This arm hangs on a robot's turning tool shaft and carries a syringe holder of under 0.2 kg to one side. From the shaft's axis and lower end, the shaft is 12 mm in diameter for 15 mm upward, then 15 mm, with a flat centred 8.5 mm up; the holder's level top face lies 12 mm down, with two M3 threads 64.5 and 71 mm out, and must be able to slide 7 mm either way and swivel a little, to bring the needle's tip onto the axis. At the top of the stroke a fixed edge, 40 mm from the axis, hangs 2.5 mm below the shaft's end, and the arm must turn freely beneath it; production is 400 a year.

The fixed edge decides the shape. The arm has to leave the shaft low, so a tall hub reaches down and a thin arm runs out from its foot.

It is milled in one piece from 7075-T6 bar, which gives the short set-screw thread and the slotted arm a good margin, and anodised. The hub is 23 mm across and 26 mm high. Its blind bore, 12.03 mm wide and 14 mm deep, stops on the shaft's end and so sets the height. An M4 set screw bears on the flat.

The arm is 14 mm wide and 4 mm thick, with its top 8 mm below the shaft's end. With button heads of 1.65 mm on it, 3.85 mm remain under the edge.

A slot 3.6 mm wide lets both M3 screws slide 7 mm each way, and its 0.6 mm of play lets the holder swivel by about 5 degrees. Fillets of 6 mm join arm and hub.

CAD program (CadQuery, mm):

```python
"""Holder arm. The origin lies on the shaft's axis, 51 mm above the shaft's lower end; z points up."""

import cadquery as cq

LEAD = 0.5  # lead-in chamfer of the hub's bore
SHAFT_END = -51
TOOL_D = 12
ARM_Z, ARM_T, ARM_L, ARM_HUB_D, ARM_HUB_TOP, ARM_SCREWS_X = -63, 4, 82, 23, -37, (64.5, 71)
ARM_SLOT_W, ARM_TRIM = 3.6, 7  # the syringe holder slides and swivels in the arm's slot, to set the needle's tip on the shaft's axis
BAR_W = 14

ARM_SET_Z = ARM_HUB_TOP - 5.5

hub = cq.Workplane("XY", origin=(0, 0, ARM_Z)).circle(ARM_HUB_D / 2).extrude(ARM_HUB_TOP - ARM_Z)

arm = (
    cq.Workplane("XY", origin=(0, 0, ARM_Z))
    .box(ARM_L, BAR_W, ARM_T, centered=(False, True, False))
    .edges("|Z and >X")
    .fillet(2)
    .union(hub)
    .edges("|Z")
    .edges(cq.selectors.BoxSelector((5, -BAR_W, ARM_Z), (ARM_HUB_D / 2 - 1, BAR_W, ARM_HUB_TOP)))
    .fillet(6)
)

# A bored seat with its lead-in.
arm = (
    arm.faces(">Z")
    .workplane(origin=(0, 0, ARM_HUB_TOP))
    .hole(TOOL_D + 0.03, ARM_HUB_TOP - SHAFT_END)
    .faces(">Z")
    .edges(cq.selectors.RadiusNthSelector(0))
    .chamfer(LEAD)
)

set_hole = cq.Workplane("XZ", origin=(0, ARM_HUB_D / 2, ARM_SET_Z)).circle(4 / 2).extrude(7)

slot_x = sum(ARM_SCREWS_X) / 2
slot_end = ARM_SCREWS_X[1] + ARM_TRIM
slot = (
    cq.Workplane("XY", origin=(slot_x, 0, ARM_Z))
    .slot2D(2 * (slot_end - slot_x) + ARM_SLOT_W, ARM_SLOT_W)
    .extrude(ARM_T)
)

result = arm.cut(set_hole).cut(slot)
```
